The rear roller of a tracked pool cleaner is a tube between two track wheels. One wheel drives the tube. The part wanted here joins the other wheel to it, and must let that wheel turn at its own speed when the robot steers.

Measured outward from the tube's end:
- Tube: 40 mm outside, bored to 36 mm for a depth of 17 mm.
- Fixed bush: from 3.5 to 32.5 mm, its bore tapering from 22.75 to 22.05 mm.
- Wheel: a hexagon socket from 34 to 45 mm, tapering from 18.14 to 17.87 mm across flats, then a 3 mm floor held by a 4.2 mm thread-forming screw.
- Load: 45 N at 52 mm, from the robot's weight on dry ground and the track's tension.
- Speed: 50 rpm in the bush, up to 100 rpm against the tube.
- Water and sand all round; the tube must flood and drain.
- Quantity: 30,000 a year.

Two running fits and one fixed joint sit in a row on this part. The plug is 35.6 mm in the 36 mm bore and 16 mm long, so the tube turns on it with 0.4 mm of play and sand can wash out. A 46 mm flange, 3 mm thick, covers the tube's end and stays 0.5 mm short of the bush.

The journal tapers from 22.2 to 21.5 mm. That gives the mould its draft, and because the bush tapers alike, the play stays near 0.5 mm along its length. A hexagon carries the wheel, with a pilot hole for the screw in its end. It tapers from 17.99 to 17.72 mm across flats, and so stays 0.15 mm smaller than its socket all along.

Glass-filled PP is stiff and hardly swells in water, which would eat up these fits. The 45 N acts 19.5 mm beyond the bush and bends the hollow journal by under 2 MPa. So the part is cored out to walls of 2.2 to 3 mm, and 4 mm at the hexagon's root, for injection moulding. Four 3 mm holes through the flange flood and drain the tube.

The part in build123d (millimetres):

```python
"""Idling adapter."""

import math
from build123d import *

WALL = 3
DRAFT = 1
SLIGHT = 0.7  # draft of bores, ribs and long cores
PILOT = 3.3
TRACK_X = 173
HEXAGON, HEXAGON_LONG = 18, 11
JOURNAL = 21.8
BRUSH_TO = 139
TUBE_D = 40
TUBE_BORE = 36
PLUG_LONG, PLUG_FLANGE = 16, 3


def tan(degrees):
    return math.tan(math.radians(degrees))


def polar(r, degrees, about=(0, 0)):
    return (about[0] + r * math.cos(math.radians(degrees)), about[1] + r * math.sin(math.radians(degrees)))


def outline(corners, inset=0):
    """A closed outline through corners (u, v, radius), moved inward by inset."""
    points = [Vector(c[0], c[1]) for c in corners]
    sense = math.copysign(1, sum(a.cross(b).Z for a, b in zip(points, points[1:] + points[:1])))
    bends = []
    for k, corner in enumerate(corners):
        come, go = (points[k] - points[k - 1]).normalized(), (points[(k + 1) % len(points)] - points[k]).normalized()
        turn = math.atan2(come.cross(go).Z, come.dot(go))
        inward = Vector(-(come + go).Y, (come + go).X).normalized() * sense
        tip, convex = points[k] + inward * (inset / math.cos(turn / 2)), math.copysign(1, turn * sense)
        r = max(corner[2] - inset * convex, 0.3) if len(corner) > 2 and corner[2] else 0
        reach = r * math.tan(abs(turn) / 2)
        bends.append((tip - come * reach, tip + inward * (convex * r * (1 / math.cos(turn / 2) - 1)), tip + go * reach, r))
    edges = []
    for (a, b, c, r), following in zip(bends, bends[1:] + bends[:1]):
        edges += ([Edge.make_three_point_arc(a, b, c)] if r else []) + [Edge.make_line(c, following[0])]
    return Wire(edges)


def pad(corners, start, end, on=Plane.XY, draft=DRAFT, inset=0, edge=0):
    """An outline extruded from start to end, narrowing by the draft, its far edge rounded."""
    if draft:
        solid = Solid.make_loft([on.offset(start) * outline(corners, inset), on.offset(end) * outline(corners, inset + abs(end - start) * tan(draft))], ruled=True)
    else:
        solid = Solid.extrude(Face(on.offset(start) * outline(corners, inset)), on.z_dir * (end - start))
    if edge:
        solid = solid.fillet(edge, solid.faces().sort_by(Axis(on.origin, on.z_dir))[-1 if end > start else 0].edges())
    return solid


def turned(profile, at=(0, 0), on=Plane.XY):
    """A profile of (radius, height, corner radius) revolved about the normal of the plane."""
    return Pos(on.from_local_coords(at)) * Location(Plane((0, 0, 0), on.x_dir, on.z_dir)) * Solid.revolve(Face(Plane.XZ * outline(profile)), 360, Axis.Z)


def post(d, at, start, end, on=Plane.XY, draft=SLIGHT, lead=0):
    """A round boss, pin or core of diameter d at its start; lead chamfers its end, or, if negative, flares its start."""
    r, way = d / 2 - abs(end - start) * tan(draft), math.copysign(1, end - start)
    foot = [(d / 2 - lead, start), (d / 2, start - lead * way)] if lead < 0 else [(d / 2, start)]
    tip = [(r, end - lead * way), (r - lead, end)] if lead > 0 else [(r, end)]
    return turned([(0, start), *foot, *tip, (0, end)], at, on)


def ring_of(solid, count, start=0):
    return [solid.rotate(Axis.Z, start + 360 * k / count) for k in range(count)]


def join(*solids):
    add(list(solids))


def cut(*solids):
    add(list(solids), mode=Mode.SUBTRACT)


def pilot(at, start, end, on=Plane.XY, d=PILOT):
    return post(d + 0.1, at, start, end, on, draft=0.6, lead=-0.4)


def hexagon(across_flats, start, end):
    return pad([polar(across_flats / math.sqrt(3), 60 * k) for k in range(6)], start, end, draft=SLIGHT)


def plug_rim(d):
    """Half the section of the plug in the roller's tube, whose end is at z = 0, with z outward."""
    r = d / 2
    return [(r - 2.5, 0), (r - 2.3, -PLUG_LONG), (r - 0.8, -PLUG_LONG), (r - 0.1, -PLUG_LONG + 1), (r, -7), (r, 0), (TUBE_D / 2 + 3, 0), (TUBE_D / 2 + 3, PLUG_FLANGE)]


def adapter(plug_d, *keys):
    shoulder_at, end = TRACK_X - BRUSH_TO, TRACK_X - BRUSH_TO + HEXAGON_LONG
    with BuildPart() as piece:
        join(turned([(0, 0), *plug_rim(plug_d), (JOURNAL / 2 + 0.22, PLUG_FLANGE), (JOURNAL / 2 - 0.16, shoulder_at), (0, shoulder_at)]), hexagon(HEXAGON, shoulder_at - 0.5, end), *keys)
        cut(turned([(0, -1), (8.3, -1), (7.9, shoulder_at - 3), (6.7, shoulder_at - 2), (6.5, end - WALL), (4.1, end - WALL), (3.9, end - 14), (0, end - 14)]), pilot((0, 0), end, end - 12))
        cut(*ring_of(post(3, (13.3, 0), PLUG_FLANGE + 1, -1), 4, 45))  # the tube floods and drains through these
    return piece.part


result = adapter(TUBE_BORE - 0.4)
```
